Three motor leads run past a wheel gearbox and then cross in a free loop to the vehicle's frame. The gearbox swings 3° each way, so the leads must be held firmly on it before the loop begins, or the plugs will take the movement.

Work from the axle's axis on the gearbox's flat inner face, x forward, z up. The face is 84 mm square. It has M6 threads at (±26.5, ±26.5) and a turning hollow shaft of Ø30 in the middle. The leads are 6, 5 and 4 mm thick. They run level, one above another, centred at z 64 in a stack 18 mm high. Nylon ties 3.6 mm wide are in stock. Build quantity is 300 a year, for dry indoor use.

The leads pass above the gearbox, so the holder only has to reach up from its face. A flat 1.9 mm DC01 blank does this without a bend. It is laser-cut and zinc-plated.

It measures 72 × 65 mm and spans z 18 to 83. The lower edge clears the turning shaft by 3 mm. Two 6.6 mm holes use the upper pair of gearbox threads, and two screws stop it turning.

Two pairs of slots, 40 mm apart, let two ties grip the stack, so the leads can't pivot at a single point. Each pair is 26 mm apart in height, leaving 23 mm between the slots for the 18 mm stack. The slots are 9 × 3 mm and pass the tie easily.

CAD program (CadQuery, mm):

```python
"""Cable plate, drawn flat: the origin is on the axle's axis in the gearbox's face, x is forward, y is up (the brief's z), and z points away from the gearbox. TIE_Z and AXLE_Z are heights above the floor."""

import math
import cadquery as cq

SHEET_T = 1.9
CLEAR = {3: 3.4, 4: 4.5, 5: 5.5, 6: 6.6, 8: 9}


def ring(count, circle, start=0):
    return [(circle / 2 * math.cos(a), circle / 2 * math.sin(a)) for a in (math.radians(start + 360 * k / count) for k in range(count))]


WHEEL_D = 150
AXLE_Z = WHEEL_D / 2
HOUSING_SCREWS = ring(4, 75, 45)
TIE_PLATE, TIE_X, TIE_Z, TIE_SPAN = (72, 65), (-20, 20), 139, 26  # holds the motor's three leads on the gearbox

plate = (
    cq.Workplane("XY")
    .center(0, TIE_PLATE[1] / 2 + 18)
    .box(*TIE_PLATE, SHEET_T, centered=(True, True, False))
    .edges("|Z")
    .fillet(6)
    .faces(">Z")
    .workplane(origin=(0, 0, SHEET_T))
    .pushPoints([(x, TIE_Z - AXLE_Z + dy) for x in TIE_X for dy in (-TIE_SPAN / 2, TIE_SPAN / 2)])
    .slot2D(9, 3)
    .cutThruAll()
    .faces(">Z")
    .workplane(origin=(0, 0, SHEET_T))
    .pushPoints(HOUSING_SCREWS[:2])
    .hole(CLEAR[6])
)

result = plate
```
